This housing closes the motor's rear, holds the rotor's thrust bearing and shelters the encoder. Datum is its joint with the 90 mm square motor housing, positive rearward, seen from the rear. That housing has a 76 mm bore and a 3.2 mm dowel hole 12 right and 40.5 below the axis. Four M4 screws on a 91 mm circle have their heads seated at 12.5. The bearing, 15 x 32 x 13, starts at -35 and takes 246 N either way from the sun gear, plus 54 N rearward from the rotor's wave spring, so 300 N at most; a 48 mm retainer with four M3 screws on a 40 mm circle clamps it and needs the ring 0.2 mm proud. A 19 mm hub turns behind it. The encoder, 35 mm across, seats at 9 with two M3 screws level on a 46 mm circle; its set screw, on top at 26, must be reachable. A 26 mm square receptacle sits on top, M2.5 at 19.8 pitch. The cover, at 35, is 78 mm round with a 60 mm spigot and four M3 screws on a 66 mm circle. IP65. 600 a year.

The bearing reaches 35 mm into the motor, so a 48 mm boss reaches forward to it, with 8 mm of wall round the ring. It ends at -34.8, which leaves the ring 0.2 mm proud for the retainer. Seat and 75.98 mm spigot are turned in one chucking, so the bearing runs true to the motor housing. An O-ring groove in the spigot seals the joint.

The first 17 mm stay square for the tie screws, whose heads sink 4.5 mm. Behind that the body is 78 mm round like the cover, with a 60 mm cavity for the encoder.

A flat pad on top, 50 mm from the axis and centred at 22, carries the receptacle. Its 15 mm hole spans 14.5 to 29.5, so a key reaches the set screw at 26 through it. Two shallow notches at the rear edge let the cover be prised off.

6061 bar, turned and milled, then painted with the seats and both joint faces bare: this housing is earthed through its joint with the motor housing.

CAD program (CadQuery, mm):

```python
"""Rear housing."""

import math
import cadquery as cq

FRAME, CORNER = 90, 3
SPIGOT_PLAY = 0.02
LEAD_IN = ("chamfer", 0.5)
WIDE_LEAD_IN = ("chamfer", 1)
PITCH = {2.5: 0.45, 3: 0.5, 4: 0.7, 5: 0.8, 8: 1.25, 10: 1.5, 35: 1.5}
TAP_DRILL = {2.5: 2.05, 3: 2.5, 4: 3.3, 5: 4.2, 8: 6.8, 10: 8.5}
CLEARANCE = {2.5: 2.9, 3: 3.4, 4: 4.5, 5: 5.5, 8: 9}
GLAND_W = 2.1
GLAND_DEPTH = 1.15
DOWEL_D = 3
DOWEL_IN = 5
FLANGE_T = 8
MOTOR_L = 111
SHIELD_T = 17
REAR_L = 35
FLANGE_AT = 90
MOTOR_AT = FLANGE_AT + FLANGE_T
REAR_AT = MOTOR_AT + MOTOR_L
COVER_AT = REAR_AT + REAR_L
REAR_BEARING = (15, 32, 13)
REAR_BEARING_AT = 174
REAR_SEAT_END_AT = REAR_BEARING_AT + REAR_BEARING[2]
TIE_PCD = 91
TIE_SCREW = (4, 130)
TIE_HEAD_D = 8
TIE_HEAD_DEPTH = 4.5
STATOR_D = 76
SPIGOT_L = 7
MOTOR_DOWEL = (12, -40.5)
ROUND_D = 78
PAD_TOP = 50
PAD_BLEND = 4.5
CAVITY_D, CAVITY_FLOOR, BOSS_D, BOSS_BORE = 60, 9, 48, 27
RETAINER_NIP = 0.2
RETAINER_PCD = 40
RETAINER_SCREW = (3, 10)
RETAINER_SCREW_DEPTH = 8.5
BOSS_L, BEARING_FLOOR = REAR_AT - REAR_BEARING_AT - RETAINER_NIP, REAR_SEAT_END_AT - REAR_AT
NOTCH_PCD, NOTCH_ANGLE, NOTCH_D, NOTCH_DEPTH = 80, 55, 8, 1.5  # two notches in the seam, to pry the cover off its O-ring
REAR_NOSE = [(BOSS_D, -BOSS_L, WIDE_LEAD_IN), (BOSS_D, -SPIGOT_L, ("fillet", 1)), (STATOR_D - SPIGOT_PLAY, -SPIGOT_L, LEAD_IN), (STATOR_D - SPIGOT_PLAY, 0)]
REAR_CAVITY = [(CAVITY_D, REAR_L, LEAD_IN), (CAVITY_D, CAVITY_FLOOR), (BOSS_BORE, CAVITY_FLOOR, LEAD_IN)]
REAR_SEAT = [(BOSS_BORE, BEARING_FLOOR), (REAR_BEARING[1], BEARING_FLOOR), (REAR_BEARING[1], -BOSS_L, LEAD_IN)]
COVER_SCREW_PCD = 66
COVER_SCREW = (3, 10)
COVER_SCREW_DEPTH = 8
SIGNAL_W = 26
SIGNAL_PITCH = 19.8
SIGNAL_AT = COVER_AT - SIGNAL_W / 2
SIGNAL_SCREW = (2.5, 8)
SOCKET_TAP_DEPTH = 6
SIGNAL_HOLE_D = 15
ENCODER_PCD = 46
ENCODER_SCREW = (3, 6)
ENCODER_SCREW_DEPTH = 6


def polar(radius, angle):
    return radius * math.cos(math.radians(angle)), radius * math.sin(math.radians(angle))


def bolt_circle(pcd, count=4, start=45):
    return [polar(pcd / 2, start + 360 * k / count) for k in range(count)]


def corners(width, height):
    return [(i * width / 2, j * height / 2) for i, j in ((1, 1), (-1, 1), (-1, -1), (1, -1))]


TIE_HOLES, COVER_HOLES = map(bolt_circle, (TIE_PCD, COVER_SCREW_PCD))
RETAINER_HOLES = bolt_circle(RETAINER_PCD)
ENCODER_HOLES, NOTCHES = bolt_circle(ENCODER_PCD, 2, 0), bolt_circle(NOTCH_PCD, 2, NOTCH_ANGLE)
SIGNAL_HOLES = corners(SIGNAL_PITCH, SIGNAL_PITCH)


def facing_rear(z):
    return cq.Workplane("XY", origin=(0, 0, z))


def facing_front(z):
    return cq.Workplane(cq.Plane(origin=(0, 0, z), xDir=(-1, 0, 0), normal=(0, 0, -1)))


def facing_out(angle, radius, z):
    """A side face; its x runs along the main axis."""
    return cq.Workplane(cq.Plane(origin=(*polar(radius, angle), z), xDir=(0, 0, 1), normal=(*polar(1, angle), 0)))


def from_front(point):
    return -point[0], point[1]


def half_section(profile):
    """The half section of a turned piece, with its edges broken."""
    section = cq.Sketch().polygon([(d / 2, z) for d, z, *_ in profile + profile[:1]])
    for d, z, (kind, size) in (corner for corner in profile if len(corner) == 3):
        section = section.reset().vertices(cq.selectors.NearestToPointSelector((d / 2, z, 0)))
        section = section.chamfer(size) if kind == "chamfer" else section.fillet(size)
    return section.reset()


def turned(section):
    return cq.Workplane("XZ").placeSketch(section).revolve(360, (0, 0, 0), (0, 1, 0))


def bore_section(profile):
    """The room of a through bore, from its rear mouth to its front one."""
    (rear_d, rear, *_), (front_d, front, *_) = profile[0], profile[-1]
    return half_section([(0, rear + 1), (rear_d + 3, rear + 1), (rear_d + 3, rear), *profile, (front_d + 3, front), (front_d + 3, front - 1), (0, front - 1)])


def ring_section(inside, outside, width, start=0):
    return half_section([(inside, start), (outside, start), (outside, start + width), (inside, start + width)])


def gland(bore, middle):
    """The O-ring groove of a spigot that enters this bore: floor diameter, bore, width, start."""
    return bore - 2 * GLAND_DEPTH, bore, GLAND_W, middle - GLAND_W / 2


def drilled_depth(thread, depth):
    return depth + 2 * PITCH[thread]


def plain_holes(body, face, points, diameter, depth):
    return body.copyWorkplane(face).pushPoints(points).hole(diameter, depth)


def tapped_holes(body, face, points, thread, depth):
    body = plain_holes(body, face, points, thread, depth)
    return plain_holes(body, face, points, TAP_DRILL[thread], drilled_depth(thread, depth))


housing = cq.Workplane("XY").rect(FRAME, FRAME).extrude(SHIELD_T).edges("|Z").chamfer(CORNER)
housing = housing.union(turned(half_section([(0, -BOSS_L), *REAR_NOSE, (ROUND_D, 0), (ROUND_D, REAR_L), (0, REAR_L)])))
pad = facing_out(90, PAD_TOP, SIGNAL_AT - REAR_AT)
housing = housing.union(pad.rect(SIGNAL_W, SIGNAL_W).extrude(-PAD_TOP / 2))
housing = (
    housing.edges("|Z")
    .filter(lambda e: abs(abs(e.Center().x) - SIGNAL_W / 2) < 0.01 and e.Center().y < ROUND_D / 2)
    .fillet(PAD_BLEND)
)
housing = housing.cut(turned(bore_section(REAR_CAVITY + REAR_SEAT)))
housing = housing.cut(turned(ring_section(*gland(STATOR_D, -SPIGOT_L / 2))))
housing = plain_holes(housing, facing_rear(SHIELD_T), TIE_HOLES, CLEARANCE[TIE_SCREW[0]], SHIELD_T)
housing = plain_holes(housing, facing_rear(SHIELD_T), TIE_HOLES, TIE_HEAD_D, TIE_HEAD_DEPTH)
housing = tapped_holes(housing, facing_rear(REAR_L), COVER_HOLES, COVER_SCREW[0], COVER_SCREW_DEPTH)
housing = plain_holes(housing, facing_rear(REAR_L), NOTCHES, NOTCH_D, NOTCH_DEPTH)
housing = tapped_holes(housing, facing_rear(CAVITY_FLOOR), ENCODER_HOLES, ENCODER_SCREW[0], ENCODER_SCREW_DEPTH)
housing = tapped_holes(housing, facing_front(-BOSS_L), RETAINER_HOLES, RETAINER_SCREW[0], RETAINER_SCREW_DEPTH)
housing = plain_holes(housing, facing_front(0), [from_front(MOTOR_DOWEL)], DOWEL_D, DOWEL_IN)
housing = plain_holes(housing, pad, [(0, 0)], SIGNAL_HOLE_D, PAD_TOP / 2)
housing = tapped_holes(housing, pad, SIGNAL_HOLES, SIGNAL_SCREW[0], SOCKET_TAP_DEPTH)

result = housing
```
